Design the rear rail under the lowest drawer of a wardrobe chest. Its upper edge is level with the drawer's running surface, and is the height datum; the middle of the case is the other. Yearly need: 300.

The posts stand 824 apart, with mortises 6.2 wide and 19 deep from 6.9 to 67.1 below the datum, centred in a 19 thickness. A 36 upright stands on the middle, with a tenon 22 × 6 × 18 long, and brings down up to 200 N.

On the drawer side only, which is the left seen from the front, two runners meet the rail's front face, at 18–37 and 393–412 from the middle. Each has a tongue 12 thick and 5.5 long, 13.5 below the datum. A 19 wide guide at 215 has the same tongue, but is solid up to the datum and must drop in from above. The drawer slides over the rail's edge, and brings about 50 N.

A cedar board 19 × 74 has room for a 60 tenon with 7 shoulders. The upright's mortise takes the top 19 at mid-span. Counting only the 55 below it, 200 × 824 / 4 over 19 × 55² / 6 gives 4.3 MPa, which is low for cedar in bending.

One groove, 12.2 wide and 6 deep, serves both runners and the guide. It starts 15 from the middle: the cutter leaves a 3 radius there, and so the inner runner's tongue, at 18, finds a square seat. It runs out past the shoulder at the other end.

At 215 a notch 19.2 wide opens the groove to the upper edge, so the guide can drop in and is placed sideways. The groove stays 0.5 clear of the tenon. The edge is waxed for the drawer.

CAD program (CadQuery, mm):

```python
"""Rear waist rail. Its lower edge lies on z = 0, 74 below the height datum, and its rear face on y = 0; the drawer side is towards +x."""

import cadquery as cq

BOARD = 19
THICK_PLY = 12
FIT = 0.2  # room for glue in mortises and grooves
CUTTER_R = 3  # stopped cuts keep this radius
TENON, TENON_L, SETBACK = 6, 18, 7
MORTISE_L = TENON_L + 1
LEDGE, HOUSING = 13.5, 6  # the groove for the runners and the guide: its distance below the upper edge, and its depth
WIDTH = 914
POST = 45
STILE = 36
INNER = WIDTH / 2 - POST
BAY_X = (INNER + STILE / 2) / 2
WAIST_RAIL = (337, 411)


def about(middle, size):
    return middle - size / 2, middle + size / 2


def block(xs, ys, zs, rounded=None):
    """The box between these limits, with the cutter's radius on its edges along the axis `rounded`."""
    limits = (xs, ys, zs)
    box = (
        cq.Workplane("XY")
        .box(*(abs(b - a) for a, b in limits))
        .translate(tuple((a + b) / 2 for a, b in limits))
    )
    if rounded:
        box = box.edges(f"|{rounded}").fillet(CUTTER_R)
    return box


def mortise(edges):
    """The limits of the mortise for an upright with these edges: its ends are chiselled square and place the upright."""
    return edges[0] + SETBACK - FIT / 2, edges[1] - SETBACK + FIT / 2


def rail(length, width):
    """A board between two shoulders, with a tenon on each end."""
    board = block(about(0, length), (0, BOARD), (0, width))
    tenons = block(about(0, length + 2 * TENON_L), about(BOARD / 2, TENON), (SETBACK, width - SETBACK))
    return board.union(tenons)


def housing(xs, width, rounded=None):
    """The groove in the rail's front face for the tongues of the runners and the guide."""
    return block(xs, (BOARD - HOUSING, BOARD), about(width - LEDGE - THICK_PLY / 2, THICK_PLY + FIT), rounded)


def guide_notch(x, width):
    """Opens the groove to the rail's upper edge, and places the guide."""
    return block(about(x, BOARD + FIT), (BOARD - HOUSING, BOARD), (width - LEDGE - THICK_PLY, width))


def extent(edges):
    return edges[1] - edges[0]


MORTISE_Y = about(BOARD / 2, TENON + FIT)
right = -1  # the way along x to the side without a drawer

width = extent(WAIST_RAIL)
result = (
    rail(2 * INNER, width)
    .cut(block(mortise(about(0, STILE)), MORTISE_Y, (width - MORTISE_L, width)))
    .cut(housing((-right * WIDTH, -right * (STILE / 2 - CUTTER_R)), width, "Y"))
    .cut(guide_notch(-right * BAY_X, width))
)
```
